This upright shaft takes the pull of a hook stick from a handle on the roof down to a crank inside a switch case. Heights count from the top face of the mechanism plate.

- **Plate:** 4.76 thick, with a 12.2 hole as the lower bearing.
- **Crank:** 4.76 thick, resting at 18.0 on a loose spacer, 12.3 bore and 22 outside.
- **Roof bush:** bore 25.7, at 96.
- **Padlock arm and handle:** 4.76 and 7.94 thick, stacked from 102.2.

Crank, arm and handle all have the same hole: 25.6 round with two flats 14.15 apart. They must not lift off or rattle, and the shaft must not lift out of the plate.

The worst load is 250 N on the handle at 254 from the axis, held by the crank. The shaft turns 85°, indoors. Annual need: 1,500.

Worst torque is 250 × 0.254 = 63.5 N m. It passes through flats 14 apart on a 25.4 bar. At the crank each flat bears on half its width, 10.6 × 4.46, with about 4.5 kN: 95 MPa on average and twice that at the edge, which free-cutting steel carries. The bar is turned, then the flats are milled; zinc plating follows.

Below the crank the shaft steps down to a 12 journal for the plate. The lower flats end in a shoulder that sits on the crank, and the large diameter stops 0.3 above the spacer. The crank is therefore held between shoulder and spacer.

A groove under the plate takes a 10 mm retaining clip, with 0.6 of float. The tip has a 0.8 chamfer for entry.

The top flats are 12.2 long under a 12.7 stack, so a screw in the M8 thread clamps arm and handle tight.

CAD program (build123d, mm):

```python
"""Handle shaft."""

from build123d import *

UP = Vector(0, 0, 1)
STANDING, HANGING = (Align.CENTER, Align.CENTER, Align.MIN), (Align.CENTER, Align.CENTER, Align.MAX)
PLATE = 4.76
THICK = 7.94
PLAY = 0.3
BUSH_COLLAR = 7.8
END_FLOAT = 0.5
MECH_Z = 437
CRANK_LEVEL = END_FLOAT + BUSH_COLLAR
ROD_LEVEL = CRANK_LEVEL + 2 * PLATE
SHIM = 0.2
DRIVE_LEVEL, LINK_LEVEL = ROD_LEVEL + SHIM, ROD_LEVEL + SHIM + PLATE
SHAFT_D = 25.4
JOURNAL_D = 12
FLATS = 14
GROOVE_D = 10
GROOVE_W = 1.3
SHAFT_TIP = 3
HANDLE_Z = 544
HANDLE_SEAT = HANDLE_Z - PLATE - MECH_Z
SHAFT_TOP, SHAFT_FOOT = HANDLE_Z - MECH_Z + THICK - 0.5, -PLATE - END_FLOAT - GROOVE_W - SHAFT_TIP


def facing(way, points):
    """Places whose z axis points that way."""
    return [Plane(Vector(point), z_dir=way).location for point in points]


def holes(way, d, points, reach=8):
    """Round holes in the piece being built, to both sides of each point."""
    with Locations(*facing(way, points)):
        Cylinder(d / 2, 2 * reach, mode=Mode.SUBTRACT)


def block(xs, ys, zs, mode=Mode.ADD):
    with Locations((min(xs), min(ys), min(zs))):
        Box(*(abs(b - a) for a, b in (xs, ys, zs)), align=Align.MIN, mode=mode)


with BuildPart() as shaft:
    with Locations((0, 0, DRIVE_LEVEL + PLAY)):
        Cylinder(SHAFT_D / 2, SHAFT_TOP - DRIVE_LEVEL - PLAY, align=STANDING)
        Cylinder(JOURNAL_D / 2, DRIVE_LEVEL + PLAY - SHAFT_FOOT, align=HANGING)
    chamfer(shaft.edges().sort_by(Axis.Z)[0], 0.8)
    with BuildSketch(Plane.XY.offset(SHAFT_FOOT + SHAFT_TIP)):  # groove for DIN 6799 10
        Circle(JOURNAL_D)
        Circle(GROOVE_D / 2, mode=Mode.SUBTRACT)
    extrude(amount=GROOVE_W, mode=Mode.SUBTRACT)
    for zs in ((DRIVE_LEVEL, LINK_LEVEL), (HANDLE_SEAT, SHAFT_TOP)):
        for side in (-1, 1):
            block((-SHAFT_D, SHAFT_D), (side * FLATS / 2, side * SHAFT_D), zs, Mode.SUBTRACT)
    holes(UP, 8, [(0, 0, SHAFT_TOP)], reach=18)

result = shaft.part
```
